Each of the twelve slots in a servo motor's stator needs its mouth closed, so that no wire can reach the rotor. Radii are from the motor's axis. The mouth is 3 mm wide and opens into the slot at 40. The slot's lining begins at 40.5, where its flanks stand 10.32 apart, and they spread outward; the coils begin at 41. The steel stack is 90 long with a 2 mm insulating plate on each end. The closure goes in lengthwise after winding and is then varnished with the coils. It has to insulate at 310 V and live at 120 °C. We use 120,000 a year.

Only 0.5 mm is free between the lining's edge and the coils, so this is a flat strip of 0.5 mm polyester, which insulates well at that voltage and stands 120 °C. A steel-rule die cuts it from sheet.

It is 10.3 wide, 0.02 less than the space at its inner face. It therefore cannot drop through the 3 mm mouth, but a steel-rule die cuts less closely than 0.02, so the sliding fit is to be tested. The length of 94 covers the stack and both end plates, so no wire lies bare at the ends of the slot. Corners of 1 mm radius keep the strip from catching on the slot liner as it slides in.

CAD program (FreeCAD, mm):

```python
"""Slot wedge, drawn flat about its own middle: x runs across the slot, y along the motor's axis,
and z outward from the inner face, which lies at radius 40.5."""

import FreeCAD as App
import Part
from FreeCAD import Vector

SHEET_T = 0.5
SHEETS = 180
STACK = SHEET_T * SHEETS
INSULATOR_T = 2
WEDGE_W = 10.3
WEDGE_T = 0.5

length = STACK + 2 * INSULATOR_T
wedge = Part.makeBox(WEDGE_W, length, WEDGE_T, Vector(-WEDGE_W / 2, -length / 2, 0))
corners = [e for e in wedge.Edges if e.BoundBox.ZLength > WEDGE_T / 2]
result = wedge.makeFillet(1, corners)

Part.show(result)
```
